In a shop press, a bottle jack of about 8 kg rides on a sliding bar between the posts. Design the bar. Positions are from its middle, x along it and y across.

- The pressing nose has a 31.7 mm spigot, 40 mm long, that passes up through the bar and ends flush with its top. The jack stands on the spigot, so the bar does not carry the pressing force.
- The jack's flat base has M8 threads at (40, 16) and (-40, -16), for M8 x 16 cap screws with 13 mm heads, put in from below.
- At x = ±175, M8 eye bolts hold return springs that pull up to 385 N each.
- A guide with a back 4 mm thick and 40 mm high is welded to each end. The posts are 510 mm apart, and the guides need a little play.
- 3,000 a year.

The bar only carries the jack's weight and the springs. Two springs of 385 N at 175 mm give 67 Nm at the middle, about 16 MPa even through the spigot's hole, so mild steel tube is ample and welds well.

The spigot sets the height at 40 mm. The width follows from the jack's screws. They need 15 mm access holes in the lower wall, which reach 23.5 mm from the centre line. A 60 mm tube with 6 mm corners is flat out to 24 mm. The upper wall has 9 mm holes, so the heads clamp 4 mm of steel and leave 12 mm of screw in the jack.

The spigot's hole is 32 mm. The eye bolts are threaded into both walls, which holds them upright. At 498 mm long, with two 4 mm guides, the bar has 2 mm of play at each post.

It is sawn, drilled and tapped in a jig, and coated after welding.

The model, in CadQuery:

```python
"""Crossbar."""

import cadquery as cq

SPRING_X = 175
BAR_HEIGHT, BAR_LENGTH = 40, 498
BAR_DEPTH, BAR_WALL, BAR_R = 60, 4, 6
SPIGOT_HOLE = 32
MOUNT_HOLE = 9
MOUNT_ACCESS = 15
MOUNTS = [(40, 16), (-40, -16)]
EYE_THREAD = 8

bore = (
    cq.Workplane("XY")
    .box(BAR_LENGTH, BAR_DEPTH - 2 * BAR_WALL, BAR_HEIGHT - 2 * BAR_WALL)
    .edges("|X")
    .fillet(BAR_R - BAR_WALL)
)

result = (
    cq.Workplane("XY")
    .box(BAR_LENGTH, BAR_DEPTH, BAR_HEIGHT)
    .edges("|X")
    .fillet(BAR_R)
    .cut(bore)
    .copyWorkplane(cq.Workplane("XY"))
    .pushPoints([(0, 0)])
    .circle(SPIGOT_HOLE / 2)
    .cutThruAll()
    .pushPoints([(-SPRING_X, 0), (SPRING_X, 0)])
    .circle(EYE_THREAD / 2)
    .cutThruAll()
    .pushPoints(MOUNTS)
    .circle(MOUNT_HOLE / 2)
    .cutThruAll()
    .pushPoints(MOUNTS)
    .circle(MOUNT_ACCESS / 2)
    .cutBlind(-BAR_HEIGHT / 2)
)
```
